Two heads in a laboratory instrument each ride on a vertical column that turns and lifts them. A collar has to join head and column.

Datum: the centre of the column's upper end face, z up.

- Column: 12 mm in diameter, hardened, with two round grooves, 2 mm wide and 1 mm deep, down its sides at 0° and 180°. The head must always return to the same angle to the groove at 0°.
- Head: a flat beam that lies on the column's end at z = 0, with 2.7 mm holes on a 16.5 mm circle at 60°, 180° and 300°.
- Worst load: 1.2 N m about the column, either way, when a head is driven against an obstacle.
- Room: a cover surrounds the top 2 mm at 11.1 mm radius; at the lowest position, other parts start at z = -14.
- The head comes off for service. Occasional splashes.
- Make 800 a year.

Friction on a hardened column would hold the torque but not the angle. A set screw with a cone point, seated in the column's groove at 0°, does both. In the groove at 180° it would hold the head half a turn out, which shows at once. The rest is a ring, turned from aluminium 6061-T6 and anodised against splashes.

The ring is 11 mm long, with a 12 mm bore and a 21 mm outside diameter. Its 4.5 mm wall holds an M4 x 5 screw without letting it stand out. At 1.2 N m the groove pushes on the cone with 1.2 / 0.006 = 200 N. Where the cone meets the groove's edges it is 2 mm thick, so it sees 200 / 3.14 = 64 MPa in shear.

Three M2.5 threads, 6.5 mm deep, take the beam. On their 16.5 mm circle they leave 1 mm of metal on either side. The M4 hole lies midway between two of them. The beam rests on the column's end, so the set screw doesn't set the height.

The model, in OpenSCAD:

```openscad
// Head collar. The origin lies 2 mm below the column's end, so the brief's z = 0 is z = 2 here.

$fn = 96;

COLUMN_D = 12;
THREAD_PITCH = 0.45;  // M2.5
BEAM_LOW = 2;
COLLAR_PCD = 16.5;
COLLAR_SET = -3.5;
eps = 0.01;

// Blind thread going down from the origin; the core drill goes four pitches further.
module tap(d, depth, pitch) {
    translate([0, 0, -depth])
        cylinder(d = d, h = depth + eps);
    translate([0, 0, -depth - 4 * pitch])
        cylinder(d = d - pitch, h = 4 * pitch + eps);
}

module head_collar() {
    r = COLUMN_D / 2;
    difference() {
        rotate_extrude()
            polygon([
                [r + 0.5, -9], [10, -9], [10.5, -8.5],
                [10.5, BEAM_LOW], [r, BEAM_LOW], [r, -8.5]
            ]);

        for (angle = [60, 180, 300])
            rotate([0, 0, angle])
                translate([COLLAR_PCD / 2, 0, BEAM_LOW])
                    tap(2.5, 6.5, THREAD_PITCH);

        translate([0, 0, COLLAR_SET])
            rotate([0, 90, 0])
                cylinder(d = 4, h = 11);
    }
}

head_collar();
```
